- Keeps chips, dust and coolant out of a gripper's greased guide, where a steel jaw slides under a slotted cover.
- Datum: the cover's inner face, z = 0, positive into the cover; the slot's centre.
- Slot: 23 × 6.1 mm, with round ends. Round it the cover has a seat of 26.4 × 9.5 mm, also round-ended, 1.5 deep.
- The jaw's flat, ground top lies at z = −0.02. At every position it reaches at least 13.5 mm to each end from the slot's centre, 4.3 mm to one side and 5.7 mm to the other.
- A lug on the jaw, 13 × 5.5 mm, passes through the slot and travels 10 mm. It stops against the slot's steel ends.
- Grease inside, oily parts outside.
- Friction takes grip force away, so press lightly.
- 2,000 a year.

Grease and oil rule out many rubbers; NBR stands both. The wiper is a closed frame, because the jaw's top covers the whole way round the slot at every stroke. It is bonded into the cover's seat and wipes on that flat top, which is easier to seal than a lug with round ends.

The frame is 1.5 mm wide at its base and 1.8 mm high in a 1.5 mm seat, so it is squeezed by about 0.3 mm. A 1.1 mm chamfer on its outer side leaves a lip only 0.4 mm wide, which keeps friction low. It also holds the contact within 3.65 mm of the slot's centreline, inside the jaw's narrower 4.3 mm.

The inside stands 0.2 mm back from the slot's edge, so the lug strikes steel and not rubber. The two-part mould parts at the base, which leaves no flash on the lip.

The part in build123d (millimetres):

```python
"""Jaw wiper. A closed frame round the cover's slot. Its lip is squeezed 0.3 on the jaw's plain top, which lies under all of it at every stroke.

Drawn lip up: z = 0 is the base, on the floor of the cover's seat, and z runs toward the jaw. The brief's z is 1.5 less this z."""

from build123d import *

FINGER_GAP = 11
JAW_OPEN = 4.5
LUG = (13, 5.5)
STROKE = FINGER_GAP / 2 + JAW_OPEN
WIPER_W = 1.5
WIPER_H = 1.8
WIPER_LIP = 0.4
WIPER_BACK = 0.2
SLOT_PLAY = 0.3
SLOT = (LUG[0] + STROKE, LUG[1] + 2 * SLOT_PLAY)


def round_slot(margin):
    """Length and width of an outline that runs round the cover's slot."""
    return [size + 2 * margin for size in SLOT]


flank = WIPER_W - WIPER_LIP
with BuildPart() as wiper:
    with BuildSketch():
        SlotOverall(*round_slot(WIPER_BACK + WIPER_W))
    extrude(amount=WIPER_H)
    chamfer(wiper.edges().group_by(Axis.Z)[-1], flank)
    with BuildSketch():
        SlotOverall(*round_slot(WIPER_BACK))
    extrude(amount=WIPER_H, mode=Mode.SUBTRACT)

result = wiper.part
```
